We need the link between a robot's upright first axis and its level second axis. Datum: first axis at the link's underside, x forward, y left. The second axis lies at x = 40, z = 127.

- Below: reducer flange 138 mm, body 114 mm and 32.5 deep, twelve M5 on 127 mm. A 13 mm stop dog at x = -76 takes 15 kN.
- Right: the same reducer size, flange seat at y = -53.
- Left: bearing 60 × 78 × 10 behind a lip seal 60 × 80 × 8.
- The arm's cheeks stand at y = ±76. The arm is lowered over the head 2.4 mm too far right, then slid left. A bridge joins the cheeks and swings down in front of the link's foot: 10° past the end of its swing, with a buffer crushed, it stands in front of the foot from z = 14 to 34. Its face is hollow there: x = 82.3 in the middle, x = 77.4 at y = ±40.
- A 22 mm dog on the left cheek, at 56 mm radius, reaches in to y = 61. It is pushed in through the cheek from outside, once the arm is in place. It swings 210°, from 15° above straight back, over the top, to 45° below straight forward, and must meet a replaceable buffer at each end, with up to 34 kN.

A cable harness rises through the lower reducer and leaves on the left; fitters need access to it. Peak torque 433 N m about the second axis. Coolant splash. 3,000 a year.

Two reducer seats at right angles with a cable room between them call for a cored casting: A356-T6, gravity die cast, with the seats bored afterwards.

- The shoulder is a drum of 74 mm radius. The reducer's recess is 140 mm across, which leaves a 4 mm rim.
- Its right face is at 75 mm, 1 mm from the cheek. The left face is at 73 mm: the 3 mm gap allows the 2.4 mm sideways slide.
- The dog runs in a closed groove 12.5 mm deep in the left face, 0.5 mm deeper than it reaches. A round 25 mm seat at each end holds a buffer.
- The lower dog has a 30 mm deep socket.
- The neck is an oval with walls of about 5 to 8 mm, which leaves the harness a wide room.
- A leaning pad at the back has a window for the fitter's fingers and eight threads for a cover.

The model, in FreeCAD:

```python
"""Turning head. The origin lies on the first axis, 203 mm below the link's underside; x forward, y left."""

import math
import FreeCAD as App
import Part
from FreeCAD import Vector

SHOULDER_X, SHOULDER_Z = 40, 330
RANGE_L = (-65, 145)
STOCK = 1.5  # on cast faces that are machined
OVER = 4  # a cut begins so far above its face
LEAD = 0.5  # lead-in chamfers
PRINT = 18  # length of core prints
DRAFT = math.tan(math.radians(1))
BOND = 0.02
PITCH = {4: 0.7, 5: 0.8}
# this link takes unit 32 twice
UNIT_OD, UNIT_FLANGE, UNIT_PCD, UNIT_N, UNIT_M = 138, 11, 127, 12, 5
UNIT_BODY, UNIT_DEPTH, UNIT_SEAT = 114, 32.5, 25
BOLT_L = 20  # the housings' screws enter the castings by 1.75 diameters or more
PROUD, PILOT = 3, 2  # the output stands out of its housing, and goes into the next link
DOG_S_R, DOG_S_ANGLE, DOG_S_D, DOG_S_SUNK = 76, 180, 13, 30
DOG_L_R, DOG_L_ANGLE, DOG_L_D = 56, 100, 22
BUFFER_LENGTH, BUFFER_SEAT = 32, 25
STOP_GROOVE = 12.5
DOG_PLAY = 1
OVERRUN = 0.3
ZERO_HOLE = 3  # a two-pin gauge enters the holes on both sides of a joint at its zero


def rounded(x0, x1, y0, y1, r):
    """The four corner wheels of a rounded rectangle."""
    return [(x1 - r, y0 + r, r), (x1 - r, y1 - r, r), (x0 + r, y1 - r, r), (x0 + r, y0 + r, r)]


def polar(r, angle, x=0, y=0):
    return (x + r * math.cos(math.radians(angle)), y + r * math.sin(math.radians(angle)))


def ring(pcd, n):
    return [polar(pcd / 2, 180 / n + 360 * k / n) for k in range(n)]


def grid(xs, ys):
    return [(x, y) for x in xs for y in ys]


BASE_R, WALL = 88, 5
OUTPUT_1 = 178
HEAD_BOTTOM, HEAD_FOOT, DRUM_R = OUTPUT_1 + UNIT_SEAT, 224, 74
DRIVE_FACE, STUB_FACE = 75, 73  # right and left face of the drum, from the middle
HEAD_NECK = [(219, -86.5, 86.5, 86.5, 2), (226, -86, 85, 84, 2), (234, -84, 80, 73, 2.1), (244, -81, 76, 62, 2.4), (258, -75, 76, 54, 2.8),
             (278, -66, 80, 52, 3), (338, -41, 84, 52, 3), (368, -21, 80, 50, 3)]  # z, back, front, half width, fullness
HEAD_ROOM = [(218, -79, 77, 77, 2), (228, -79, 75, 69, 2.1), (239, -76, 70, 59, 2.3), (254, -70, 69, 50, 2.8), (278, -59, 72, 47, 3), (345, -30, 72, 46, 3)]
HEAD_RELIEF, HEAD_RELIEF_R = [(89, 202), (81.5, 218), (81.5, 240)], 130  # x, z: the foot's front stands back for the bridge while a buffer of axis 2 is crushed
PAD_AT, PAD_LEAN = (-63.5, 0, 289), 23
PAD_EDGE = [(0, -19, 32), (0, 19, 32)]
PAD_WINDOW = [(0, -19, 20), (0, 19, 20)]
PAD_LUG, PAD_LUG_SINK = [(0, -31, 5.5), (0, -46, 8)], 8  # it takes the earth screw
PAD_SCREWS = [*grid((-13, 13), (-41.5, 41.5)), *grid((-26, 26), (-16, 16))]
PAD_T, PAD_RIM_T, PAD_BOSS = 12, 9, 10  # from behind, the pad's rim is cored out between the bosses of its screws
PAD_WEB = rounded(-13, 13, -48.5, -38, 2)  # it joins the lowest two bosses to the earth lug
SUPPORT, SUPPORT_SEAL = (60, 78, 10), (60, 80, 8)  # bore, outside, width
ARM_BOSS = 76
HEAD_EARTH = PAD_LUG[0][:2]


def frame(origin, x_dir, z_dir):
    """The placement of a plane with this origin, x direction and normal."""
    x, z = Vector(*x_dir), Vector(*z_dir)
    return App.Placement(Vector(*origin), App.Rotation(x, z.cross(x), z, "ZXY"))


def offset(plane, h):
    return plane * App.Placement(Vector(0, 0, h), App.Rotation())


def placed(plane, shape):
    return shape.transformed(plane.toMatrix())


def arcs(wheels, grow=0):
    """Start, middle and end of each arc of a band drawn anticlockwise round wheels (x, y, r); a negative r is a hollow."""
    hubs = [(Vector(x, y, 0), r + grow) for x, y, r in wheels]
    leaves = [math.atan2((b - a).y, (b - a).x) - math.acos((ra - rb) / (b - a).Length) for (a, ra), (b, rb) in zip(hubs, hubs[1:] + hubs[:1])]
    found = []
    for (hub, r), start, end in zip(hubs, leaves[-1:] + leaves, leaves):
        sweep_by = (end - start) % math.tau if r > 0 else -((start - end) % math.tau)
        found.append([hub + Vector(r * math.cos(a), r * math.sin(a), 0) for a in (start, start + sweep_by / 2, end)])
    return found


def outline(wheels, grow=0):
    if len(wheels) == 1:
        x, y, r = wheels[0]
        return Part.Wire(Part.Circle(Vector(x, y, 0), Vector(0, 0, 1), r + grow).toShape())
    bends = arcs(wheels, grow)
    edges = []
    for a, b in zip(bends, bends[1:] + bends[:1]):
        edges += [Part.Arc(*a).toShape(), Part.LineSegment(a[2], b[0]).toShape()]
    return Part.Wire(edges)


def prism(plane, wheels, low, high, grow=0):
    return placed(offset(plane, low), Part.Face(outline(wheels, grow)).extrude(Vector(0, 0, high - low)))


def slab(plane, wheels, levels):
    """A loft through one outline at levels (height, growth)."""
    wires = [outline(wheels, grow).translated(Vector(0, 0, h)) for h, grow in levels]
    return placed(plane, Part.makeLoft(wires, True, True))


def spun(plane, points, at=(0, 0)):
    """Points (r, h) revolved about the plane's normal."""
    corners = [Vector(*polar(r, 37, *at), h) for r, h in points]
    half = Part.Face(Part.makePolygon(corners + corners[:1]))
    return placed(plane, half.revolve(Vector(*at, 0), Vector(0, 0, 1), 360))


def rod(plane, d, low, high, at=(0, 0), end=None):
    return spun(plane, [(0, low), (d / 2, low), ((end or d) / 2, high), (0, high)], at)


def section(h, u0, u1, half, n):
    """A full oval from u0 to u1 that leans in toward both sides, for draft."""
    def power(v):
        return math.copysign(abs(v) ** (2 / n), v)

    fine = []
    for k in range(721):
        t = math.pi / 2 + k * math.pi / 360
        u, v = power(math.cos(t)), power(math.sin(t))
        fine.append(Vector((u0 + u1) / 2 + u * ((u1 - u0) / 2 - DRAFT * half * abs(v) * min(n - 2, 1.5)), v * half, h))
    run = [0.0]
    for a, b in zip(fine, fine[1:]):
        run.append(run[-1] + (b - a).Length)
    points = []
    for k in range(32):
        s = run[-1] * k / 32
        i = sum(r <= s for r in run) - 1
        points.append(fine[i] + (fine[i + 1] - fine[i]) * ((s - run[i]) / (run[i + 1] - run[i])))
    curve = Part.BSplineCurve()
    curve.interpolate(Points=points, PeriodicFlag=True, Parameters=[float(k) for k in range(33)])
    return Part.Wire(curve.toShape())


def flowing(rows, count=14):
    """A smooth loft through rows, taken at even steps on curves that never overshoot them."""
    steps = [math.hypot(b[0] - a[0], max(abs(v - u) for u, v in zip(a[1:4], b[1:4]))) for a, b in zip(rows, rows[1:])]
    rates = [[(v - u) / h for u, v in zip(a, b)] for a, b, h in zip(rows, rows[1:], steps)]
    slopes = [rates[0], *([2 * p * q / (p + q) if p * q > 0 else 0 for p, q in zip(a, b)] for a, b in zip(rates, rates[1:])), rates[-1]]
    wires = []
    for i in range(count):
        s, k = i * sum(steps) / (count - 1), 0
        while k < len(steps) - 1 and s > steps[k]:
            s, k = s - steps[k], k + 1
        t, h = s / steps[k], steps[k]
        wires.append(section(*[(1 + 2 * t) * (1 - t) ** 2 * a + t * (1 - t) ** 2 * h * p + t * t * (3 - 2 * t) * b + t * t * (t - 1) * h * q
                               for a, b, p, q in zip(rows[k], rows[k + 1], slopes[k], slopes[k + 1])]))
    return Part.makeLoft(wires, True, False, False, 8)


def radial(plane, r, angle, h):
    """The plane that looks away from this one's normal, at radius r and height h."""
    turn = App.Placement(Vector(0, 0, 0), App.Rotation(Vector(0, 0, 1), angle))
    return plane * turn * App.Placement(Vector(r, 0, h), App.Rotation(Vector(0, 1, 0), 90))


XY = App.Placement()
FACE_1 = frame((0, 0, OUTPUT_1), (1, 0, 0), (0, 0, -1))
SHOULDER = frame((SHOULDER_X, 0, SHOULDER_Z), (1, 0, 0), (0, -1, 0))
FACE_2 = offset(SHOULDER, ARM_BOSS + PILOT)
PAD = frame(PAD_AT, (0, -1, 0), (-math.cos(math.radians(PAD_LEAN)), 0, math.sin(math.radians(PAD_LEAN))))


def faced(plane, wheels):
    """A face that is machined over its whole outline."""
    return [prism(plane, wheels, 0, OVER, 3)]


def drilled(plane, spots, profile):
    return [spun(plane, [(0, profile[0][1]), *profile, (0, profile[-1][1])], spot) for spot in spots]


def bored(plane, d, depth, spots=((0, 0),), lead=LEAD):
    """A round seat."""
    mouth = [(d / 2 + lead + 0.1, 0.1), (d / 2, -lead)] if lead else [(d / 2, OVER)]
    return drilled(plane, spots, [*mouth, (d / 2, -depth)])


def buffer_span():
    """From the middle of a buffer's seat to that of the dog that meets it."""
    return BUFFER_LENGTH + (DOG_L_D - BUFFER_SEAT) / 2


def buffer_places():
    """For both ends of a dog's way in a left side face: the angle at which the seat lies."""
    lean = math.degrees(math.asin(buffer_span() / 2 / DOG_L_R))
    return [end - DOG_L_ANGLE + way * (OVERRUN + 2 * lean) for end, way in zip(RANGE_L, (-1, 1))]


def stop_groove(plane):
    """The way of a dog in a left side face, with a round seat for a buffer at each end."""
    start, end = buffer_places()
    r, d = DOG_L_R, DOG_L_D + DOG_PLAY
    way = [(*polar(r, start), d / 2), (0, 0, r + d / 2 - 0.001), (*polar(r, end), d / 2), (0, 0, d / 2 - r + 0.001)]
    return [[prism(plane, way, -STOP_GROOVE, 1)],
            bored(plane, BUFFER_SEAT, STOP_GROOVE, [polar(r, start), polar(r, end)])]


def reamed(plane, spots, d, depth):
    return drilled(plane, spots, [(d / 2, 0.1), (d / 2, -depth), (d / 2 - 0.1, -depth), (d / 2 - 0.1, -depth - 0.6)])


def zero_hole(plane, r, angle, h):
    return reamed(radial(plane, r + 1, angle, h), [(0, 0)], ZERO_HOLE, 4)


def tapped(plane, spots, m, depth):
    pitch = PITCH[m]
    core, drill = round(m - pitch, 1), depth + 2 * pitch
    return drilled(plane, spots, [(m / 2, 0.1), (m / 2, -depth), (core / 2, -depth), (core / 2, -drill)])


def machine(part, features):
    """Cuts the features from the part."""
    for solids in features:
        for solid in solids:
            part = part.cut(solid)
    return part


def housing_seat(face, sunk, length):
    """Counterbore, pilot bore and threads for a reducer's housing; the link's own face lies sunk under the output face."""
    seat = offset(face, -UNIT_SEAT)
    recess = [bored(offset(face, -sunk), UNIT_OD + 2, UNIT_SEAT - sunk)] if sunk < UNIT_SEAT else []
    return [*recess, bored(seat, UNIT_BODY, length),
            tapped(seat, ring(UNIT_PCD, UNIT_N), UNIT_M, BOLT_L - UNIT_FLANGE + 2.5 * PITCH[UNIT_M])]


def support_seat(plane):
    return [bored(plane, SUPPORT_SEAL[1], SUPPORT_SEAL[2]),  # seal seat H8
            bored(offset(plane, -SUPPORT_SEAL[2]), SUPPORT[1] + BOND, SUPPORT[2])]  # bearing seat H7


def joint_core(plane, inner):
    """The core through a reducer's seat and the support bearing opposite, with both prints; the plane lies in the middle and looks right."""
    seat, mouth, bore = ARM_BOSS + PILOT - UNIT_SEAT + STOCK, UNIT_OD / 2 + 1 - STOCK, UNIT_BODY / 2 - STOCK
    end = DRIVE_FACE + PRINT
    return spun(plane, [(0, end), (mouth - 1, end), (mouth, DRIVE_FACE), (mouth, seat), (bore, seat), (bore, seat - 16), *inner, (36, -STUB_FACE), (35, -end), (0, -end)])


def barrel(plane, r, left, right, seam=37):
    """A drum with draft from the middle to both ends."""
    crown = Part.BezierCurve()
    crown.setPoles([Vector(r, 0, right), Vector(r + 1.2 * DRAFT * right, 0, 0), Vector(r, 0, -left)])
    crown.setWeight(2, 30)
    ends = Part.makePolygon([Vector(r, 0, -left), Vector(0, 0, -left), Vector(0, 0, right), Vector(r, 0, right)])
    half = Part.Face(Part.Wire([crown.toShape(), *ends.Edges]))
    turn = App.Placement(Vector(0, 0, 0), App.Rotation(Vector(0, 0, 1), seam))
    return placed(plane * turn, half.revolve(Vector(0, 0, 0), Vector(0, 0, 1), 360))


def head_skin():
    skin = flowing(HEAD_NECK, 20).fuse(barrel(SHOULDER, DRUM_R, STUB_FACE + STOCK, DRIVE_FACE + STOCK))
    # the seam between neck and drum
    seam = [e for e in skin.Edges if all(abs(v.Y) < DRUM_R - 4 and v.Z > HEAD_FOOT + 6 for v in e.Vertexes)]
    skin = skin.makeFillet(8, seam)
    skin = skin.fuse(spun(XY, [(0, HEAD_BOTTOM - 3), (BASE_R, HEAD_BOTTOM - 3), (BASE_R, HEAD_FOOT - 3), (BASE_R - 6, HEAD_FOOT + 1), (0, HEAD_FOOT + 1)]))
    centre = BASE_R - HEAD_RELIEF_R
    skin = skin.cut(spun(XY, [(x - centre, z) for x, z in (*HEAD_RELIEF, (BASE_R + WALL, HEAD_FOOT))], (centre, 0)))
    return skin.fuse(slab(PAD, PAD_EDGE, [(-22, 5), (3, 0)]))


def head_core():
    inner = [(64, 38.5), (69, 34), (69, -51), (65, -55), (49, -55), (45, -51), (45, -49), (36, -49)]
    core = flowing(HEAD_ROOM)
    core = core.cut(rod(SHOULDER, 2 * DRUM_R, 37, 80))
    core = core.cut(prism(PAD, PAD_EDGE, -PAD_T, 0, 1))
    core = core.fuse(slab(PAD, PAD_EDGE, [(-22, -2.5), (-PAD_RIM_T, -3.5)]))
    for spot in PAD_SCREWS:
        core = core.cut(rod(PAD, PAD_BOSS, -PAD_T, 0, spot))
    core = core.cut(prism(PAD, PAD_WEB, -PAD_T, 0))
    core = core.cut(rod(XY, 30, HEAD_BOTTOM, HEAD_BOTTOM + DOG_S_SUNK + 6, polar(DOG_S_R, DOG_S_ANGLE), end=26))
    core = core.fuse(joint_core(SHOULDER, inner))
    core = core.fuse(rod(XY, UNIT_BODY - 2 * STOCK, HEAD_BOTTOM - PRINT, HEAD_FOOT))
    core = core.fuse(prism(PAD, PAD_WINDOW, -22, PRINT))
    core = core.cut(prism(PAD, PAD_LUG, -PAD_LUG_SINK - 6, STOCK - PAD_LUG_SINK))
    return core.removeSplitter()


def head_cuts():
    right, under = offset(SHOULDER, DRIVE_FACE), offset(FACE_1, -UNIT_SEAT)
    left = frame((SHOULDER_X, STUB_FACE, SHOULDER_Z), (1, 0, 0), (0, 1, 0))
    lug = offset(PAD, -PAD_LUG_SINK)
    return [faced(under, [(0, 0, BASE_R)]), *housing_seat(FACE_1, UNIT_SEAT, UNIT_DEPTH + 1),
            reamed(under, [polar(DOG_S_R, DOG_S_ANGLE)], DOG_S_D, DOG_S_SUNK),  # socket of the dog
            faced(right, [(0, 0, DRUM_R)]), *housing_seat(FACE_2, PROUD, 17),
            faced(left, [(0, 0, DRUM_R)]), *support_seat(left), *stop_groove(left),
            faced(PAD, PAD_EDGE), tapped(PAD, PAD_SCREWS, 4, 7.5),  # cover pad and its threads
            bored(lug, 13, 0, [HEAD_EARTH], lead=0), tapped(lug, [HEAD_EARTH], 4, 7.5)]  # earth seat and thread


HEAD_ZEROS = [zero_hole(XY, BASE_R, 180, HEAD_BOTTOM + 8), zero_hole(SHOULDER, DRUM_R, 0, 6 - STUB_FACE)]

head = head_skin().cut(head_core())
head = machine(head, head_cuts() + HEAD_ZEROS)

result = head
Part.show(result)
```
